Soft outer face for the rounded side of a robot's turret, the link between its base and shoulder; one per robot, 150 robots a year.

z runs from the shoulder axis down the turret's own axis; x is the distance from the arm's middle plane. The shell to be covered is turned about the turret's axis: radius 91 mm at z -62, 102 at -35, 106 at 0, 103 at 36, 92 at 69, 85 at 104. It ends at z 127.5 and starts at x 3. A side cushion borders it: round about the shoulder axis, 78 mm in radius at x 3 and about 57 at x 100, then drawn in along the neck to a waist, about 54 mm each side of the middle at x 3 and z 72, and spreading from there toward the base.

The turret turns 170° each way on the base at 95°/s. A fixed metal ring, 155 mm across, stands from z 128 to 144, and the base's own cushion begins at z 139.5. Neither may be touched. People will push against this face.

This is the turret's widest face, so it is the one people meet. I give it 6 mm of foam over the whole shell, which puts the outside at 112 mm radius by the shoulder.

At the lower end the shell would show a hard edge just above the turning seam. The foam therefore wraps round it, 5 mm thick, to z 132.5, with a 5 mm round outside. That leaves 7 mm to the base's cushion. The wrap stops at a 158 mm bore, 1.5 mm clear of the fixed ring all round, so the turning foam doesn't drag.

The border follows the side cushion exactly and has no overlap, because a thin foam edge won't fill in the mould and would peel. Skinned foam from a shut two-part tool gives the double curve, the wrap and a closed surface in one shot. Bonding holds it, so there are no screw heads in the face.

CAD program (CadQuery, mm):

```python
"""Turret lobe pad."""

import math
import cadquery as cq

TURRET = 136  # seam 1 to the shoulder axis
PAD = 6
PAD_END = 5
LOBE_GAP, SEAM_GAP = 3, 3.5  # middle plane to a lobe; each side of a roll seam
DRAFT = 1  # degrees
LOBE_SECTIONS = ((0, 0), (57, 0.48), (114, 1.25))  # across a lobe, and how far its outline has gone from inner to outer
SEAM_RING = 155
END = TURRET - SEAM_GAP
BAND = 5
VASE = [(-90, 82), (-62, 98), (-35, 108), (0, 112), (36, 109), (69, 98), (86, 93), (104, 91), (120, 91), (END - PAD_END, 91)]
INNER = (83, [(42, 70), (72, 59), (94, 65), (114, 83), (123, 105)])
OUTER = (64, [(34, 61), (64, 58), (92, 62), (114, 81), (123, 105)])


def polar(radius, degrees):
    return radius * math.cos(math.radians(degrees)), radius * math.sin(math.radians(degrees))


def beside(curve, inset, count):
    """Evenly spaced points that lie inset to the left of a flat curve."""
    spots = [(curve.positionAt(k / count), curve.tangentAt(k / count)) for k in range(count + 1)]
    return [(p.x - inset * t.y, p.y + inset * t.x) for p, t in spots]


def vase(rows, inset=0):
    """A body of revolution about z through rows, with a round edge at its end. An inset one ends where that edge begins."""
    curve = cq.Edge.makeSpline([cq.Vector(r, z) for z, r in rows])
    points = beside(curve, inset, 18)
    r, top = points[-1][0], END - PAD_END
    points[-1] = (r, top)
    profile = cq.Workplane("XZ").spline(points, parameters=list(range(len(points))))
    if not inset:
        middle = (r - PAD_END * (1 - math.sqrt(0.5)), top + PAD_END * math.sqrt(0.5))
        top = END
        profile = profile.threePointArc(middle, (r - PAD_END, top))
    return profile.lineTo(0, top).lineTo(0, points[0][1]).close().revolve(360, (0, 0, 0), (0, 1, 0))


def across(half):
    """The curve through (z, half width), on both sides."""
    return cq.Edge.makeSpline([cq.Vector(-w, z) for z, w in half[:0:-1]] + [cq.Vector(w, z) for z, w in half])


def keyhole(half, x, inset):
    """That curve as an outline across x, closed beyond the vase."""
    points, far = beside(across(half), inset, 44), 130 - inset
    return (
        cq.Workplane("YZ", origin=(x, 0, 0))
        .spline(points, parameters=list(range(len(points))))
        .lineTo(far, 2 * far)
        .lineTo(-far, 2 * far)
        .close()
        .val()
    )


def drafted(depth):
    return depth * math.tan(math.radians(DRAFT))


def lobe_rows(t):
    """A lobe's outline, that far from inner to outer."""
    inner, outer = ([(-z, w) for z, w in (polar(radius, a) for a in (0, 30, 60, 90))] + neck for radius, neck in (INNER, OUTER))
    return [(a + (c - a) * t, b + (d - b) * t) for (a, b), (c, d) in zip(inner, outer)]


def lobe_key(inset):
    start = LOBE_GAP - 1
    return cq.Solid.makeLoft([keyhole(lobe_rows(t), start + x, inset + drafted(x)) for x, t in LOBE_SECTIONS])


seam_bore = cq.Workplane("XY", origin=(0, 0, END - PAD_END - 3)).circle((SEAM_RING + 3) / 2).extrude(PAD_END + 33)
lobe_side = cq.Workplane("YZ", origin=(LOBE_GAP, 0, 0)).rect(400, 400).extrude(200)

result = (
    vase(VASE)
    .cut(vase(VASE, PAD))
    .cut(seam_bore)
    .rotate((0, 0, 0), (0, 0, 1), 180)
    .intersect(cq.Workplane(obj=lobe_key(BAND)))
    .intersect(lobe_side)
)
```
